- Joins a satellite receiver with a compass to the top of a drone's mast.
- The mast is a plain upright rod, 5 mm in diameter. Its end stands 3 mm below the receiver's underside, on the same centre line.
- The receiver is a 27 g puck, 55 mm across, with a flat 45 mm circle underneath and no screw holes. Its lead of two 1.5 mm cores leaves the underside 19 mm from the centre.
- A 2 g pull-up loads it with 0.5 N; rotor vibration is constant.
- The compass tolerates no magnetic material.
- The puck must sit square to the mast.
- 30 a year, used outdoors.

The load is tiny; squareness and a sound bond decide the shape. I turn it in one piece from aluminium, which is not magnetic.

A 32 mm flange, 2 mm thick, gives the puck about 800 mm² of bonding face. Its edge lies 16 mm from the centre, so the lead at 19 mm passes freely.

The neck is 8 mm across and 13 mm high overall, with a 5.1 mm bore 10 mm deep. That leaves 0.05 mm for adhesive all round, and a socket two rod diameters long keeps the head straight while it cures. The bore stops 3 mm short of the puck's face, so the rod has a firm seat. Small chamfers ease the rod in.

The part in CadQuery (millimetres):

```python
"""Mast head, drawn upside down: z = 0 is the face under the puck, and the neck, which points down in use, rises along +z."""

import cadquery as cq

LEAD_IN = 0.3
MAST_D = 5
MAST_HEAD_D, MAST_HEAD_T, MAST_HEAD_H, MAST_NECK_D, MAST_HEAD_SEAT = 32, 2, 13, 8, 3

flange_d = MAST_HEAD_D
flange_t = MAST_HEAD_T
boss_d = MAST_NECK_D
height = MAST_HEAD_H
seat = MAST_HEAD_SEAT

socket = (
    cq.Workplane("XY")
    .circle(flange_d / 2)
    .extrude(flange_t)
    .faces(">Z")
    .edges()
    .chamfer(LEAD_IN)
    .faces(">Z")
    .workplane()
    .circle(boss_d / 2)
    .extrude(height - flange_t)
    .faces(">Z")
    .workplane()
    .hole(MAST_D + 0.1, height - seat)
    .faces(">Z")
    .edges()
    .chamfer(LEAD_IN)
)

result = socket
```
